- Levels one corner of a laboratory tank on a sloping bench. It is turned by hand with the tank standing on it.
- Mates with an M8 × 1.25 thread, cut right through a floor 8 mm thick. Datum: underside of that floor, on the thread's axis.
- The floor's edges are 8 mm (side) and 9 mm (end) from the axis.
- Above the floor there is free height up to 55 mm from the datum.
- Adjustment: at least 4 mm, with the thread still filling most of the floor. Inward travel needs a definite stop.
- Load: 165 N straight down, from a palm over one corner plus a quarter of the filled tank.
- Salt buffer drips and dilute bleach; it must not rust or scratch the bench.
- 1,200 a year.

Fingers have to reach the foot under a tank, so its head is 22 mm across. It stands out 3 mm past the floor's side edge and 2 mm past its end, and its height, 10 mm at the centre and 9 mm at the rim, gives something to grip.

It is turned in one piece from acetal bar, which doesn't rust, runs smoothly in a plastic thread and is kind to the bench. Bleach attacks acetal, so drips must be rinsed off.

The M8 stem is 15 mm long. Less 8 mm of floor and the 0.9 mm end chamfer, that leaves 6.1 mm of travel with at least 6 mm of thread in the floor. The flat shoulder meets the floor as the inward stop. A relief groove at the shoulder lets the threading tool run out. It is the weakest section, 6.25 mm across: 165 N / 30.7 mm² = 5.4 MPa with the load on the axis. The head's edges have 0.5 mm chamfers.

With a flat underside, the neck is too weak for a sloping bench. There a flat underside bears on its edge, 10.5 mm off the axis, and bending adds up to 165 N × 10.5 mm / 24.0 mm³ = 72 MPa. The total of about 78 MPa is over acetal's yield of about 65 MPa; play in the thread and flexing ease it, but can't be counted on. So the underside is turned to a dome of 60 mm radius, with the full 10 mm height kept at the centre. On a 2° slope it bears 2.1 mm off the axis; bending adds 165 N × 2.1 mm / 24.0 mm³ = 14 MPa, and the neck sees about 20 MPa in all.

CAD program (build123d, mm):

```python
"""Foot."""

from build123d import *

EDGE = 0.5  # chamfer on turned pieces
FOOT_D, FOOT_H, FOOT_M, FOOT_PITCH, FOOT_STEM = 22, 10, 8, 1.25, 15
SOLE_R = 60  # domed underside: on a sloping bench the foot bears near its axis, which spares the neck


def sole(x):
    """The domed underside's z at x from the axis."""
    return SOLE_R - FOOT_H - (SOLE_R**2 - x**2) ** 0.5


def turned(points):
    """A half section of (radius, z) points, turned about z; the sole's arc closes it from the last point to the first."""
    middle = points[0][0] / 2
    with BuildPart() as piece:
        with BuildSketch(Plane.XZ):
            with BuildLine():
                Polyline(*points)
                ThreePointArc(points[-1], (middle, sole(middle)), points[0])
            make_face()
        revolve(axis=Axis.Z)
    return piece.part


def relief(pitch):
    return 1.6 * max(pitch, 1)


def stud(d, pitch, length):
    """Half section of a thread with its relief and chamfer, from a shoulder at z = 0; a negative length points down."""
    way, root = (1 if length > 0 else -1), d / 2 - 0.7 * pitch
    return [(root, 0), (root, way * relief(pitch)), (d / 2, way * relief(pitch)), (d / 2, length - way * 0.7 * pitch), (root, length)]


r = FOOT_D / 2

result = turned([(r - EDGE, sole(r - EDGE)), (r, sole(r - EDGE) + EDGE), (r, -EDGE), (r - EDGE, 0), *stud(FOOT_M, FOOT_PITCH, FOOT_STEM), (0, FOOT_STEM), (0, -FOOT_H)])
```
